- Seals the joint where a spray nozzle's stalk enters its foot under a drone's motor, so that pesticide can't creep up the gap.
- Stalk: round, 20 mm, hanging down out of a 20.3 mm bore.
- Foot: a cone round the same axis, 28 mm across at its lower end face and widening upward by 0.68 mm per mm.
- The head and nut of an M4 cross bolt sit in the cone, 10 mm above that end face, and must stay reachable.
- Below, the stalk is free for more than 80 mm.
- Slid up the stalk by hand; no motion afterwards except vibration.
- Yearly need: 6,000, two per aircraft.

A gap of 0.15 mm all round draws liquid up, so the seal has to grip both parts without a clamp. A moulded EPDM ring does that by its own stretch, and resists weather and washing.

The lower part is bored 18.4 mm and stretches 9 % on the stalk, over a length of 14 mm. That long grip also keeps the boot from sliding down. Above it a lip reaches 4 mm up the cone. It is shaped to the cone but about 7 % smaller, so it presses on it all round. It stops there to leave the bolt free.

The cone narrows downward and would shed the lip by itself, so the stalk's grip has to hold the boot in place. The outside tapers toward the bottom, from 34 to 24 mm, so that drops run off.

The model, in build123d:

```python
"""Stalk boot. Keeps spray out of the foot's bore: stretched 9% on the stalk, and its lip 7% on the foot.
z points up along the stalk; the foot's lower end face lies at z = -36."""

from build123d import *

PITCH = {3: 0.5, 4: 0.7, 5: 0.8, 6: 1, 8: 1.25, 12: 1}
STALK_D = 20


def facing(at, way):
    """A place whose z axis points the given way."""
    return Plane(origin=at, z_dir=way).location


def outline(points, radius=0):
    turning = sum(a[0] * b[1] - a[1] * b[0] for a, b in zip(points, points[1:] + points[:1]))
    with BuildSketch(mode=Mode.PRIVATE) as sketch:
        Polygon(*(points if turning > 0 else points[::-1]), align=None)
        if radius:
            fillet(sketch.vertices(), radius)
    return sketch.sketch.face()


def turned(profile):
    """A profile of (radius, z) revolved about z."""
    return Solid.revolve(Plane.XZ * outline(profile), 360, Axis.Z)


def cut(*solids):
    add(list(solids), mode=Mode.SUBTRACT)


def pilot_depth(hole):
    return hole.depth + 1.7 * PITCH[hole.d]


def drill(holes):
    """Cuts holes with their drill points; a tapped one is drawn at the thread's major diameter."""
    tools = []
    for hole in holes:
        r, depth = hole.d / 2, hole.depth
        profile = [(0, 0), (r + hole.edge, 0), *[(r, hole.edge)] * (hole.edge > 0), (r, depth)]
        if hole.kind == "tap":
            r, depth = r - PITCH[hole.d] / 2, pilot_depth(hole)
            profile += [(r, hole.depth), (r, depth)]
        tools.append(facing(hole.at, hole.along) * turned(profile + [(0, depth + (0 if hole.kind == "flat" else 0.6 * r))]))
    cut(*tools)


profile = [(STALK_D / 2 - 0.8, -36), (13.1, -36), (14.3, -32), (16.6, -32), (17, -41), (16, -46), (12, -50), (STALK_D / 2 - 0.8, -50)]
holes = ()

with BuildPart() as part:
    revolve(Plane.XZ * outline(profile), Axis.Z)
    if holes:
        drill(holes)

result = part.part
```
